The player grips this piece to tune a trombone's F side. It returns the air from one slide leg to the other.

- Two legs point up, parallel, with axes 39 mm apart and a 14 mm bore. Datum: their end faces.
- A ferrule on each leg stands 5.5 mm above the datum, with a 15.1 mm bore to take the bow.
- The bow must butt against both legs and keep their bore.
- Loads: hand pull along the legs, and a 50 N knock on the crown from any side.
- Damp breath inside, sweat outside.
- Quantity: 150 a year.

With 39 mm between the legs, the gentlest bow is a plain half circle of 19.5 mm centre-line radius. In 15 mm tube that is 1.3 diameters, which is tight: the outside of the bend stretches by 7.5 / 19.5, or 38%. C260 brass stands that if it is annealed first. The 15 x 0.5 mm tube is bent with a filling so that it doesn't wrinkle, then balled out round to restore the 14 mm bore.

Each end has 9 mm of straight tube. The ferrule covers 5.5 mm of it, and the other 3.5 mm keeps the start of the bend, where the tube is least round, out of the solder joint.

The crown stands 36 mm above the leg ends, about 30 mm above the ferrules. If one leg took the whole knock, it would see 50 x 30 / 80 = 19 MPa, so the wall needs no thickening.

CAD program (FreeCAD, mm):

```python
"""F bow."""

import FreeCAD as App
import Part
from FreeCAD import Vector

TUBE, WALL = 15, 0.5  # outside diameter and wall: bore 14
TIGHT_R = 19.5
F_SPAN = 2 * TIGHT_R
F_BOW_LEG = 9

F_BOW_PATH = Part.Wire([
    Part.LineSegment(Vector(0, 0, 0), Vector(0, 0, F_BOW_LEG)).toShape(),
    Part.Arc(
        Vector(0, 0, F_BOW_LEG),
        Vector(TIGHT_R, 0, F_BOW_LEG + TIGHT_R),
        Vector(F_SPAN, 0, F_BOW_LEG),
    ).toShape(),
    Part.LineSegment(Vector(F_SPAN, 0, F_BOW_LEG), Vector(F_SPAN, 0, 0)).toShape(),
])


def sweep_circle(radius):
    profile = Part.Wire([Part.makeCircle(radius)])
    return F_BOW_PATH.makePipeShell([profile], True, False)


result = sweep_circle(TUBE / 2).cut(sweep_circle(TUBE / 2 - WALL))
Part.show(result)
```
